Each of three ball screw slides in a machine needs its screw held at the driven end. 180 a year.

- Datum: slide bed surface and screw axis, which lies 22 mm above it.
- It takes two angular contact bearings, 12 x 28 x 8 mm, side by side, with a 0.5 mm peel shim behind them.
- A motor mount closes the rear. Its 28 mm spigot enters 4.5 mm and clamps the outer rings. It has M4 threads on a 28 mm square round the axis.
- Bed screws, M5, come from below at 24 mm each side, 2.5 and 13.5 mm behind the front bearing face. A 4 mm pin stands 5 mm out of the bed, 7 mm to the right of the axis seen from the front, 8 mm behind that face.
- On two of the slides, rubber buffers, 15 mm across, strike its front 19 mm each side of the axis and 28 mm above the bed.
- Thrust: 2,000 N peak, both ways.
- Room: 64 mm wide, 55 mm high.

The bearings set the core: a 28 mm H7 bore, 21 mm deep, takes 16 mm of bearings, the shim and the spigot. With a 0.5 mm shim these add up to exactly 21 mm, which is too little: each bearing may be 0.12 mm narrow, so the outer rings could be 0.24 mm loose, and a peel shim can only be thinned. The shim's designer is therefore asked for one of 1 mm, peeled until the mount just clamps the rings, which leaves 0.5 to 0.74 mm of it. The bore stays 21 mm deep and the spigot 4.5 mm long. A 3 mm lip with a 23 mm hole stops the outer rings at the front. At 2,000 N the lip shears at 2,000/(π x 28 x 3) = 8 MPa, so aluminium 6061-T6 is ample.

The block is 60 x 44 x 24 mm, which puts the axis at mid-height. It is milled from plate in two set-ups, with the foot holes drilled in a jig. Four M4 screws pass through from the front and draw the motor mount in. Their heads sit in counterbores 5.5 mm deep, below the face that the buffers meet.

Four M5 threads in the foot, 11 mm deep, hold it to the bed. The single reamed pin hole sets it sideways, in line with the rails.

CAD program (build123d, mm):

```python
"""Bearing housing. The origin is on the screw axis, in the front bearing face; z runs forward along the screw, and the foot stands on the bed at y = -22."""

from functools import cache
from build123d import *

UP = (0, 0, 1)
DOWN = (0, 0, -1)
RIGHT = (1, 0, 0)
FRONT = (0, -1, 0)
BACK = (0, 1, 0)
MIDDLE = [(0, 0)]


def both(size, middle=0):
    return (middle - size / 2, middle + size / 2)


def grid(first, second):
    return [(a, b) for a in first for b in second]


PITCH = {3: 0.5, 4: 0.7, 5: 0.8, 6: 1, 8: 1.25, 16: 2}
TAP_DRILL = {3: 2.5, 4: 3.3, 5: 4.2, 6: 5, 8: 6.8, 16: 14}
CLEARANCE = {3: 3.4, 4: 4.5, 5: 5.5, 6: 6.6, 8: 9}
COUNTERBORE = {3: 6.2, 4: 7.8, 5: 9.5, 6: 11, 8: 14.5}
LEAD_IN = 0.5
DOWEL_D = 4
AXIS_H = 22
FIXED_BEARING = (12, 28, 8)
HOUSING_W, HOUSING_LIP, HOUSING_BACK, HOUSING_BORE = 60, 3, 21, 23
HOUSING_FEET = both(48)
HOUSING_ROWS = (-13.5, -2.5)
SUPPORT_DOWEL, SUPPORT_DOWEL_IN, HOUSING_DOWEL = 7, 5, sum(HOUSING_ROWS) / 2  # one dowel sets each bearing of a screw in line with the rails; the screw squares its plate
MOUNT_HOLES = grid(both(28), both(28))


def frame_at(origin, x_dir, z_dir):
    return Plane(origin, x_dir, z_dir).location


def on(way, level, pattern=MIDDLE):
    """Places on the face that looks that way and lies at that level; the pattern gives the other two coordinates."""
    k = [abs(c) for c in way].index(1)
    return [frame_at((*p[:k], level, *p[k:]), BACK if k == 0 else RIGHT, way) for p in pattern]


def block(x, y, z, radius=0, mode=Mode.ADD):
    """A rectangle over the spans x and y, with that corner radius, extruded over the span z."""
    with BuildSketch(Plane.XY.offset(min(z))) as outline:
        with Locations((sum(x) / 2, sum(y) / 2)):
            Rectangle(abs(x[1] - x[0]), abs(y[1] - y[0]))
        if radius:
            fillet(outline.vertices(), radius)
    extrude(outline.sketch, abs(z[1] - z[0]), mode=mode)


def boss(d, places, height, mode=Mode.ADD):
    with Locations(*places):
        Cylinder(d / 2, height, align=(Align.CENTER, Align.CENTER, Align.MIN), mode=mode)


def drilled(d, places, depth=200, point=False):
    with Locations(*places):
        Cylinder(d / 2, depth, align=(Align.CENTER, Align.CENTER, Align.MAX), mode=Mode.SUBTRACT)
        if point:
            with Locations((0, 0, -depth)):
                Cone(0, d / 2, 0.3 * d, align=(Align.CENTER, Align.CENTER, Align.MAX), mode=Mode.SUBTRACT)


def seat(d, places, depth=200):
    """A reamed or bored H7 hole with its lead-in."""
    drilled(d, places, depth)
    with Locations(*places):
        Cone(d / 2, d / 2 + LEAD_IN, LEAD_IN, align=(Align.CENTER, Align.CENTER, Align.MAX), mode=Mode.SUBTRACT)


def dowel_holes(places, depth, d=DOWEL_D):
    seat(d, places, depth)
    drilled(DOWEL_D - 0.2, places, depth + 0.5, point=True)


def support_dowel(level, z):
    """The dowel hole in the foot of a ball screw's bearing plate."""
    dowel_holes(on(FRONT, level, [(SUPPORT_DOWEL, z)]), SUPPORT_DOWEL_IN + 0.5)


def tapped(m, places, depth=None):
    """Tapped through, or so deep with the tap drill three pitches deeper."""
    drilled(m, places, depth or 200)
    if depth:
        drilled(TAP_DRILL[m], places, depth + 3 * PITCH[m], point=True)


def cleared(m, places, depth=200):
    drilled(CLEARANCE[m], places, depth)


def counterbored(m, places):
    """Holes for cap screws whose heads bear at these places."""
    cleared(m, places)
    boss(COUNTERBORE[m], places, 100, Mode.SUBTRACT)


def bearing_block():
    block(both(HOUSING_W), both(2 * AXIS_H), (-HOUSING_BACK, HOUSING_LIP))
    drilled(HOUSING_BORE, on(UP, HOUSING_LIP))
    seat(FIXED_BEARING[1], on(DOWN, -HOUSING_BACK), HOUSING_BACK)
    tapped(5, on(FRONT, -AXIS_H, grid(HOUSING_FEET, HOUSING_ROWS)), 11)
    support_dowel(-AXIS_H, HOUSING_DOWEL)


@cache
def make_bearing_housing():
    with BuildPart() as housing:
        bearing_block()
        counterbored(4, on(UP, HOUSING_LIP - 5.5, MOUNT_HOLES))
    return housing.part


result = make_bearing_housing()
```
